This lower half of a 230 V laboratory shaker's housing carries the works and is lifted by hand. x is from the middle, y from the front, z from the bench, in mm.

- Carry a 200 x 294 base, y 20 to 314, underside at z 20. For the air inlet it is open from its front edge to y 78, between x ±74. Its foot screws at (±89, 31) and (±89, 285) run in 7 mm steel sleeves; rubber feet press up at z 17.
- Meet a 249 x 325 upper shell. The seam climbs from z 39 in front to 98 at y 200, then runs level. The upper rim's inner rebate is 1.5 deep, 2.8 high.
- Reach its bosses for 4.2 mm tapping screws: (±57, 10) at z 48, (±108, 309) at z 106.
- Hold a snap-in inlet (27.4 x 31.4, z 55) and switch (19.8 x 12.9, z 84) behind, at x 80; both suit 3 mm walls.
- Let two hands lift 8.5 kg, centred at y 196.
- Ventilate 30 W.
- Bear 70% ethanol.
- 1,500 yearly.

Mains parts lie inside, so I use PC-ABS V0, which stops burning by itself. Injection moulding gives the posts, recesses and seam in one piece; a slide forms the rear openings. Walls are 3 mm, as the snap-ins need, with 0.6° of draft.

The floor fills the 3 mm between feet and base. Its 7.5 mm holes clear the sleeves, so steel carries the foot screws' force and the plastic is clamped only by the squeeze of the rubber.

A tongue 2.5 mm high stands inside the upper rim. Liquid running down the outside would have to climb it.

From the underside, the rear screws would be over 100 mm long. Hollow towers raise their seats to z 103, and 16 mm screws do. The front posts take 38 mm screws, with their heads in notches 5 mm deep.

Side recesses from y 172 to 256 span the centre of mass. They are about 16 mm deep, which leaves 4 mm between their inner walls and the base. Air enters by 3 mm slots in the front of the floor and leaves high in the rear wall.

The model, in build123d:

```python
"""Lower shell."""

from functools import cache
from math import cos, radians, sin, tan
from build123d import *

def pair(x, *rest):
    return [(-x, *rest), (x, *rest)]


WIDTH, DEPTH, WALL, EDGE_R, DRAFT = 249, 325, 3, 2.5, 0.6
Z_PLINTH = 17
Z_BOTTOM = 22
Z_DECK = 125
SEAM_FRONT, SEAM_REAR, SEAM_KNEE, TONGUE = 39, 98, 200, 2.5
PLINTH_W, PLINTH_D, NOTCH_W = 233, 314, 12
GRIP_X, GRIP_Y, GRIP_L, GRIP_TOP = 107, 214, 84, 46
FRONT_SCREWS, Z_POST = pair(57, 10), 48
REAR_SCREWS, Z_TOWER = pair(108, 309), 106
FEET = pair(89, 31) + pair(89, 285)
SLEEVE_D = 7
REAR = Plane((0, DEPTH, SEAM_REAR), (-1, 0, 0), (0, cos(radians(DRAFT)), -sin(radians(DRAFT))))
INLET_AT, INLET_CUT, SWITCH_AT, SWITCH_CUT = (-80, -43), (27.4, 31.4), (-80, -14), (19.8, 12.9)
VENT_Y = 60


def pad(w, d, r, z0, z1, angle=1):
    """A rounded block, w x d at z0, that narrows toward z1 by the draft angle."""
    with BuildPart() as p:
        with BuildSketch(Plane.XY.offset(z0)):
            RectangleRounded(w, d, r)
        extrude(amount=z1 - z0)
        draft(p.faces() - p.faces().filter_by(Axis.Z), Plane((0, 0, z0), z_dir=(0, 0, z1 - z0)), angle)
    return p.part


def turned(*points):
    """A round body from its half section, as (radius, z)."""
    with BuildPart() as p:
        with BuildSketch(Plane.XZ):
            Polygon(*points, align=None)
        revolve(axis=Axis.Z)
    return p.part


def peg(d, z0, z1, angle=0.0):
    """A boss or core pin, d across at z0, that narrows toward z1 by the draft angle."""
    return turned((0, z0), (d / 2, z0), (d / 2 - abs(z1 - z0) * tan(radians(angle)), z1), (0, z1))


def walls(way, inset, z1):
    """The housing's four walls, drafted away from the seam: way 1 upward, -1 downward."""
    z0 = SEAM_FRONT - 10 if way > 0 else SEAM_REAR + 15
    front, rear = (way * (z - z0) * tan(radians(DRAFT)) - inset for z in (SEAM_FRONT, SEAM_REAR))
    half = WIDTH / 2 + 0.12 * way
    with BuildPart() as p:
        with BuildSketch(Plane.XY.offset(z0)):
            Polygon(*pair(half + front, -front), *pair(half + rear, DEPTH + rear)[::-1], align=None)
        extrude(amount=z1 - z0)
        draft(p.faces() - p.faces().filter_by(Axis.Z), Plane((0, 0, z0), z_dir=(0, 0, way)), DRAFT)
    return p.part


def below_seam(lift=0.0):
    with BuildPart() as p:
        with BuildSketch(Plane.YZ):
            seam = [(-80, SEAM_FRONT), (WALL, SEAM_FRONT), (SEAM_KNEE, SEAM_REAR), (DEPTH + 80, SEAM_REAR)]
            Polygon((-80, -60), (DEPTH + 80, -60), *[(y, z + lift) for y, z in seam[::-1]], align=None)
        extrude(amount=WIDTH, both=True)
    return p.part


def grip(grow):
    """A recess to carry the shaker by."""
    with BuildPart() as p:
        add(pad(40 + 2 * grow, GRIP_L + 2 * grow, 2 + grow, Z_PLINTH - 1, GRIP_TOP + grow, 1.5))
        fillet(p.edges().group_by(Axis.Z)[-1], 1 + grow)
    return p.part


def notch(grow):
    return pad(NOTCH_W + 2 * grow, 40 + 2 * grow, NOTCH_W / 2 - 0.2 + grow, Z_PLINTH - 1, Z_BOTTOM + grow)


def lower_body(inset):
    with BuildPart() as p:
        add(walls(-1, inset, Z_BOTTOM + inset))
        fillet(p.edges() - p.edges().group_by(Axis.Z)[-1], max(EDGE_R - inset, 1))
        with Locations((0, DEPTH / 2)):
            add(pad(PLINTH_W - 2 * inset, PLINTH_D - 2 * inset, 4 - inset, Z_BOTTOM + inset, Z_PLINTH + inset, 5))
        with Locations(pair(GRIP_X + 20, GRIP_Y)):
            add(grip(inset), mode=Mode.SUBTRACT)
        with Locations([(x, y + NOTCH_W / 2 - 20) for x, y in FRONT_SCREWS]):
            add(notch(inset), mode=Mode.SUBTRACT)
    return p.part


@cache
def lower_room():
    """The inside of the lower shell, with posts and hollow towers for the case screws"""
    with BuildPart() as p:
        add(lower_body(WALL))
        with Locations(FRONT_SCREWS):
            add(peg(9, Z_POST, Z_BOTTOM, -DRAFT), mode=Mode.SUBTRACT)
        with Locations(REAR_SCREWS):
            add(peg(14, Z_TOWER, Z_PLINTH, -DRAFT), mode=Mode.SUBTRACT)
    return p.part


def tower_hollow():
    return peg(9.5, Z_TOWER - WALL, Z_PLINTH - 1, -DRAFT)


def post_hollow():
    return peg(4.5, Z_BOTTOM - 1, Z_POST, -DRAFT)


with BuildPart() as rim:
    add(walls(1, WALL / 2 + 0.25, Z_DECK))
    add(below_seam(TONGUE), mode=Mode.INTERSECT)
    add(walls(1, 2 * WALL, Z_DECK))
    add(below_seam())
with BuildPart() as p:
    add(lower_body(0))
    add(lower_room(), mode=Mode.SUBTRACT)
    add(rim.part, mode=Mode.INTERSECT)
    with Locations(REAR_SCREWS):
        add(tower_hollow(), mode=Mode.SUBTRACT)
        Hole(2.3)
    with Locations(FRONT_SCREWS):
        add(post_hollow(), mode=Mode.SUBTRACT)
    with Locations(FEET):
        Hole(SLEEVE_D / 2 + 0.25)
    with BuildSketch(Plane.XY.offset(Z_PLINTH)):  # air inlet
        with Locations((0, VENT_Y)), GridLocations(7, 0, 15, 1):
            SlotOverall(30, 3, rotation=90)
    extrude(amount=WALL, mode=Mode.SUBTRACT)
    with BuildSketch(REAR):  # air outlet, mains inlet and switch
        with Locations((20, -22)), GridLocations(7, 0, 15, 1):
            SlotOverall(26, 3, rotation=90)
        for at, size in ((INLET_AT, INLET_CUT), (SWITCH_AT, SWITCH_CUT)):
            with Locations(at):
                Rectangle(*size)
    extrude(amount=WALL + 1, both=True, mode=Mode.SUBTRACT)

result = p.part
```
